Please house the mower's camera, 20,000 a year. It sits in the nose under a hood, in rain, sun and hose water, and its module makes 3 W of heat.

The datum is the steel plate that closes the back; the origin lies behind the window's middle, with u across, v up and w ahead. The plate takes M3 screws at (±30.5, 26) and (±40, -35). The module is a board of 78 x 22 mm, with an upward tab 46 wide that reaches v = 31. It is held by M3 screws at (±35, 0), and its lenses stand 15.5 ahead of it.

In front go a glass window, 60 x 32 x 1.1, a lamp lens, 54 x 10 x 2.6, centred at v = 30, and a bezel of 90 x 41 with 16 mm corners. All three are bonded. The hood leaves 85 mm of width at v = 39 and 110 at v = -48, but the foot stands in an opening of the shell that is 107 wide.

Three watts in a closed box call for metal. A380 die casting gives thin walls, fins and window seats in one shot, and black powder coat protects it outdoors.

The body tapers from 102 mm wide at its foot to 81 at the top, to suit the hood, with walls of 2.4 mm or more, save at the seats: 1.9 is left behind the glass, and 1.4 behind and above the lamp lens. A snout carries the bezel on its face at w = 38. The glass sits in a recess 1.5 deep, so its seat is at 36.5. The module's posts end at w = 20, which puts the lens tips at 35.5, 1 mm behind the glass.

Below the snout stand twelve upright fins, 3 mm thick and 6.5 high, joined by a bar at their lower ends. They add surface to the air. With some 0.02 m² of outside surface at 10 W/m²K, 3 W warms the body by about 15 K.

Six bosses are drilled and tapped M3 after casting: four for the back plate, two for the module. Their holes are blind, but that alone keeps no water out: the plate's four bosses stand inside the rim, and what creeps past a screw's head can run between plate and boss into the box. So the sealant under the plate must ring each of these four holes as well as follow the rim.

CAD program (build123d, mm):

```python
"""Camera body."""

import math
from build123d import *

SIDES = (1, -1)
Z = Vector(0, 0, 1)
CAMERA_HOLES = [(30.5, 26), (40, -35)]
CAMERA = [(51, -46, 8), (40.5, 38, 6)]
BEZEL, WINDOW, LAMP, LAMP_V, FINS, FIN_PITCH = (90, 41, 16), (60, 32), (54, 10), 30, 12, 7


def pairs(spots):
    """Each spot, and its twin on the other side."""
    return [(s * x, *rest) for x, *rest in spots for s in SIDES]


def both(half):
    """A symmetric outline from its half."""
    return half + [(-x, *rest) for x, *rest in half[::-1]]


def oblong(w, h, r, x=0, y=0):
    return [(x + a * w / 2, y + b * h / 2, r) for a, b in ((1, -1), (1, 1), (-1, 1), (-1, -1))]


def bends(points):
    """Each corner of an outline that runs anticlockwise: its place, radius, the way in and the way out."""
    spots = [Vector(p[0], p[1]) for p in points]
    return [(p, (*points[k], 0)[2], (p - spots[k - 1]).normalized(), (spots[(k + 1) % len(spots)] - p).normalized()) for k, p in enumerate(spots)]


def inset(points, by):
    """The outline moved inward."""
    return [(*tuple(p + Z.cross(a + b) * (by / (1 + a.dot(b))))[:2], r and max(r - math.copysign(1, a.cross(b).Z) * by, 0.3)) for p, r, a, b in bends(points)]


def outline(points):
    """A face from corners (x, y, radius)."""
    ends = []
    for p, r, a, b in bends(points):
        half = math.radians(a.get_angle(b)) / 2
        ends.append((p - a * (r * math.tan(half)), p + (b - a).normalized() * (r / math.cos(half) - r), p + b * (r * math.tan(half))) if r else (p,))
    edges = []
    for here, following in zip(ends, ends[1:] + ends[:1]):
        edges += [Edge.make_three_point_arc(*here)] if len(here) > 1 else []
        edges.append(Edge.make_line(here[-1], following[0]))
    return Face(Wire(edges))


def prism(points, plane, start, end, draft=0.0):
    """An outline drawn out along the plane's normal, narrowing toward the end by the draft."""
    if not draft:
        return Solid.extrude(plane.offset(start) * outline(points), plane.z_dir * (end - start))
    far = inset(points, abs(end - start) * math.tan(math.radians(draft)))
    return Solid.make_loft([plane.offset(h) * outline(p).outer_wire() for h, p in ((start, points), (end, far))], ruled=True)


def peg(at, way, d, length, draft=0.0):
    """A boss or a hole: d across where it starts, and widening by the draft."""
    plane = Plane(at, z_dir=way)
    return Solid.make_cone(d / 2, d / 2 + length * math.tan(math.radians(draft)), length, plane) if draft else Solid.make_cylinder(d / 2, length, plane)


def camera_casting():
    """Its origin is on the rear face, behind the window; z looks ahead."""
    wall, body = 2.4, both(CAMERA)
    brow = both([(CAMERA[0][0] - 4.5, -20, 6), (CAMERA[1][0] - 1, CAMERA[1][1] - 1, 5)])
    snout = oblong(BEZEL[0] + 4, BEZEL[1] + 4, BEZEL[2] + 2)
    with BuildPart() as camera:
        add([prism(body, Plane.XY, 0, 18, 1.5), prism(brow, Plane.XY, 17, 34, 1.5), prism(snout, Plane.XY, 0, 38, 1.5)])
        add([prism(oblong(3, 24, 1, (k - (FINS - 1) / 2) * FIN_PITCH, -31), Plane.XY, 17, 24.5, 2) for k in range(FINS)])
        add(prism(oblong(FIN_PITCH * (FINS - 1) + 4, 3, 1, 0, -43), Plane.XY, 17, 24, 2))
        add([prism(inset(body, wall), Plane.XY, 0, 18 - wall, 2.5), prism(inset(brow, wall + 0.4), Plane.XY, 15, 33.5 - wall, 2.5),
             prism(inset(snout, 2 * wall), Plane.XY, 0, 38 - wall - 1, 2.5)], mode=Mode.SUBTRACT)
        # bosses for the back plate and the module
        add([peg((x, y, 0), Z, 7, 17 if y < 0 else 32, 1.5) for x, y in pairs(CAMERA_HOLES)])
        add([peg((s * 35, 0, 20), Z, 6, 16, 2.5) for s in SIDES])
        for size, v, face in ((WINDOW, 0, 38), (LAMP, LAMP_V, 34)):
            add([prism(oblong(size[0] + 0.3, size[1] + 0.3, 3, 0, v), Plane.XY, face - 1.5, face + 1, -2),
                 prism(oblong(size[0] - 4, size[1] - 3, 1.5, 0, v), Plane.XY, face - 4, face, -2)], mode=Mode.SUBTRACT)
    return camera.part


with BuildPart() as camera:
    add(camera_casting())
    add([peg((x, y, z), Z, 3, 8) for x, y, z in pairs([(*p, 0) for p in CAMERA_HOLES] + [(35, 0, 20)])], mode=Mode.SUBTRACT)  # M3
    add([peg((x, y, z), Z, 2.5, 11) for x, y, z in pairs([(*p, 0) for p in CAMERA_HOLES] + [(35, 0, 20)])], mode=Mode.SUBTRACT)

result = camera.part
```
